Two fixed slot sensors watch the ends of a carriage's travel, and this part carries the blade that trips them. Origin: the carriage's side face at its rear edge, level with its two threads; x forward, y toward the sensors, z up.

- Carriage: M3 threads at x 8.5 and 20.5.
- Sensors, with the carriage at zero: beams at x 48 and 58, y 21.5, z 15.5. The slots are 5 high and open at y 19.5. A post behind begins at y 25.
- The first beam must clear at 9 mm of backward travel, and the second be blocked at 1 mm forward. Both hold on to the buffers, at 14.5 back and 5.5 forward.
- A second, separate flag is screwed to the inner face with M3 screws at x 41.5 and 49.5, z 6.
- Adjustment along x: at least 0.5 either way, for the arm and for the flag.
- A link sweeps over the carriage (x 0 to 26) at z 12.
- 100 a year.

One blade can serve both beams if its front edge stands at x 57: it leaves the first after 9 mm backward and enters the second after 1 mm forward. I make it 20 mm wide, so at the front buffer it still covers both.

The arm is 1.5 mm stainless 304, laser cut, with a single bend that turns its top into the blade. The wall stays low beside the carriage, 3 mm under the link, and rises only at the blade. The tip ends at y 24, well past the beams and 1 mm short of the post. In the 5 mm slots the sheet has 1.75 mm of air above and below.

All four screw holes are slots, which give 1 mm of setting either way. Moving the arm shifts both trip points together. It carries only its own weight and the flag, and would bend if someone leaned on it.

CAD program (build123d, mm):

```python
"""Side arm. Its bent top is the blade for both limit sensors. The origin is the lower left corner of its outer face."""

from build123d import *

CLEAR = {2: 2.4, 3: 3.4, 4: 4.5, 5: 5.5}
CARRIAGE_X, CARRIAGE_L, CARRIAGE_W = 87.5, 26, 30
NUT_X = CARRIAGE_X - CARRIAGE_L / 2
POST_Y = 10
LIMIT_Z = 54.5
HOME_Z = 40.5
SHEET_T = 1.5
ARM_L, ARM_H, ARM_Y, ARM_Z = 57, 15, -CARRIAGE_W / 2 - SHEET_T, 33
ARM_HOLES = [(8.5, 6), (20.5, 6)]  # from the arm's lower left corner
BLADE_W, BLADE_TIP_Y = 20, POST_Y - 1
FLAG_X = 120
FLAG_SCREW_Z = 45
FLAG_PITCH = 8
FLAG_Z = HOME_Z - SHEET_T / 2
FLAG_HOLES = [(x, FLAG_SCREW_Z - FLAG_Z) for x in (-FLAG_PITCH / 2, FLAG_PITCH / 2)]  # from the middle of the flag's outer corner
SETTING = 1  # slots under the washers let arm and flag be set this far each way


def blade(width, reach, leg):
    """A sheet angle: the blade reaches along +y and the leg hangs down. The origin is in the middle of its outer corner."""
    corner = (Align.MIN, Align.MAX)
    with BuildPart() as part:
        with BuildSketch(Plane.YZ) as section:
            Rectangle(reach, SHEET_T, align=corner)
            Rectangle(SHEET_T, leg, align=corner)
            fillet(section.vertices().sort_by_distance((SHEET_T, -SHEET_T, 0))[0], SHEET_T)
            fillet(section.vertices().sort_by_distance((0, 0, 0))[0], 2 * SHEET_T)
        extrude(amount=width / 2, both=True)
    return part.part


top = LIMIT_Z + SHEET_T / 2 - ARM_Z
with BuildPart() as arm:
    with BuildSketch(Plane.XZ) as wall:
        Rectangle(ARM_L, ARM_H, align=Align.MIN)
        with Locations((ARM_L - BLADE_W, 0)):
            Rectangle(BLADE_W, top - 2 * SHEET_T, align=Align.MIN)
        fillet(wall.vertices().filter_by_position(Axis.Y, 0, ARM_H), 0.5)
        with Locations(*ARM_HOLES, *[(FLAG_X - NUT_X + x, FLAG_SCREW_Z - ARM_Z) for x, _ in FLAG_HOLES]):
            SlotCenterToCenter(2 * SETTING, CLEAR[3], mode=Mode.SUBTRACT)
    extrude(amount=-SHEET_T)
    with Locations((ARM_L - BLADE_W / 2, 0, top)):
        add(blade(BLADE_W, BLADE_TIP_Y - ARM_Y, top - ARM_H))

result = arm.part
```
